- Five of these hold an equipment tray above the floor of a sealed aluminium hull.
- Datum: the inside face of the floor, which is 2 mm thick.
- The tray's underside lies 10 mm above it.
- An M4 screw comes down through the tray and reaches 6 mm below the tray's underside.
- The tray with its load weighs under 1 kg, so each support carries about 2 N, plus the screw's clamping.
- No hole may go through the floor: the hull must pass IP67.
- The support must stay in place when the screw is taken out.
- Quantity: 60 a year.

A fixing through the floor would need its own seal, so the support is welded to the inside and threaded blind. It is a plain 10 mm length parted from 10 mm bar of 6061, which welds to an aluminium floor.

Its height sets the tray's level directly. The M4 thread is 7.5 mm deep for a screw that enters 6 mm. The 3.3 mm tapping drill goes to 8.6 mm at full diameter; its point, which is not drawn, reaches 1 mm deeper and leaves about 0.4 mm of boss above the untouched floor.

Ten millimetres across leaves 3 mm of wall round the thread and an edge all round for the weld. The hole is drilled and tapped after welding, so heat cannot distort the thread and the five holes can be placed to match the tray.

The model, in build123d:

```python
"""Weld boss."""

from build123d import *

LOW = (Align.CENTER, Align.CENTER, Align.MIN)
PITCH = {3: 0.5, 4: 0.7, 5: 0.8, 6: 1.0, 8: 1.25, 10: 1.5}  # ISO metric coarse
BOSS_D, BOSS_H, BOSS_TAP, BOSS_DRILL = 10, 10, 7.5, 8.6  # blind, so that no hole opens the hull

with BuildPart() as part:
    Cylinder(BOSS_D / 2, BOSS_H, align=LOW)
    with Locations((0, 0, BOSS_H)):
        Hole(4 / 2, BOSS_TAP)
        Hole((4 - PITCH[4]) / 2, BOSS_DRILL)

result = part.part
```
